- Ties the two rear legs of a farm drone's landing gear together, and carries its rear radar.
- Datum: the drone's middle plane, along the bar's axis.
- At each end it enters a fitting bored 20.2 mm. The fitting's inner face is 188 mm from the datum, and the leg's tube begins at 222 mm. A 4 mm screw crosses the fitting fore and aft at 200 mm.
- Two hangers, also bored 20.2 mm, sit between 75 and 91 mm on each side. With the radar they weigh about 1 kg.
- On a 2 g landing the splayed legs pull outward with 85 N, while the radar weighs double.
- Mud, rain and fertilizer.
- Make 20,000 a year.

The fittings call for a 20 mm bar, which leaves wall, length and material to choose. I take 1.5 mm aluminium 6061-T6 tube, sawn, drilled in a jig and anodised.

Strength is no issue. Doubled, the radar puts 10 N on each hanger, 105 mm inside the fitting: 1,050 / 375 = 3 MPa of bending. The 85 N pull bears on two walls at one 4 mm screw, 85 / (2 × 4 × 1.5) = 7 MPa.

The bar is 434 mm long. Each end sits 29 mm inside its fitting and stops about 5 mm short of the leg, so saw tolerance can't make it foul the tube. The cross holes are 4.2 mm, 17 mm from the ends.

The part in build123d (millimetres):

```python
"""Rear bar."""

import math
from collections import namedtuple
from build123d import *

Bore = namedtuple("Bore", "at along d depth tap ream lead fine", defaults=(0, False, 0, 0))
PITCH = {3: 0.5, 4: 0.7, 5: 0.8, 6: 1, 8: 1.25, 10: 1.5}
UP = (0, 0, 1)
AFT = (1, 0, 0)
SIDES = (-1, 1)
Arm = namedtuple("Arm", "x z sweep length fold roll")
FRONT, REAR = Arm(-303, 600, 31, 740, 114, 13), Arm(268, 427, 39, 805, 123, -4)
SKID_Y = 263
SKID_Z = 17
SKID_SPLAY = 7.5
SKID = [(-335, 532), (-441, 0), (-300, 0), (-220, 66), (224, 66), (304, 0), (431, 0), (431, 124), (283, 347)]  # bends as tight as the alloy bears
BAR_D, BAR_WALL, BAR_DROPS, BAR_GAP = 20, 1.5, (220, 167), 19  # drops: down the front and the rear leg
TEE_SCREW = 36


def outline(points, r=0):
    """A polygon; a third number is that corner's own radius."""
    clockwise = sum(a[0] * b[1] - a[1] * b[0] for a, b in zip(points, [*points[1:], points[0]])) < 0
    with BuildSketch() as shape:
        Polygon(*[p[:2] for p in (points[::-1] if clockwise else points)], align=None)
        for p in points:
            if radius := p[2] if len(p) > 2 else r:
                fillet(shape.vertices().sort_by_distance((*p[:2], 0))[0], radius)
    return shape.sketch


def cut(*solids):
    add(list(solids), mode=Mode.SUBTRACT)


def turned(profile, at=(0, 0, 0), along=UP):
    """A profile of radii and heights, revolved."""
    with BuildPart() as solid:
        revolve(Plane.XZ * outline(profile), Axis.Z)
    return Plane(at, z_dir=along) * solid.part


def drill(bores):
    tools = []
    for bore in bores:
        r = (bore.d - (bore.fine or PITCH[bore.d]) if bore.tap else bore.d) / 2
        mouth = [(bore.d / 2, 0), (bore.d / 2, bore.tap), (r, bore.tap)] if bore.tap else [(r + bore.lead, 0), (r, bore.lead)] if bore.lead else [(r, 0)]
        tools.append(turned([(0, 0), *mouth, (r, bore.depth), (0, bore.depth + 0.6 * r)], bore.at, bore.along))
    cut(*tools)


def skid_place(side):
    return Pos(0, side * SKID_Y, SKID_Z) * Rot(side * SKID_SPLAY, 0, 0)


def on_leg(arm, drop):
    """In the loop's plane, so far down a leg from its end; z runs up the leg."""
    (x0, z0), (x1, z1) = SKID[:2] if arm is FRONT else SKID[:-3:-1]
    return Pos(x0, 0, z0) * Rot(0, math.degrees(math.atan2(x0 - x1, z0 - z1)), 0) * Pos(0, 0, -drop)


def bar_end(arm, side):
    return (skid_place(side) * on_leg(arm, BAR_DROPS[arm is REAR])).position


def bar_half(arm):
    return round(bar_end(arm, 1).Y - BAR_GAP)


def bar_bores(arm):
    return [Bore((-BAR_D / 2, side * (bar_end(arm, 1).Y - TEE_SCREW), 0), AFT, 4.2, BAR_D + 1) for side in SIDES]


arm = REAR

with BuildPart() as piece:
    with BuildSketch(Plane.XZ):
        Circle(BAR_D / 2)
        Circle(BAR_D / 2 - BAR_WALL, mode=Mode.SUBTRACT)
    extrude(amount=bar_half(arm), both=True)
    drill(bar_bores(arm))

result = piece.part
```
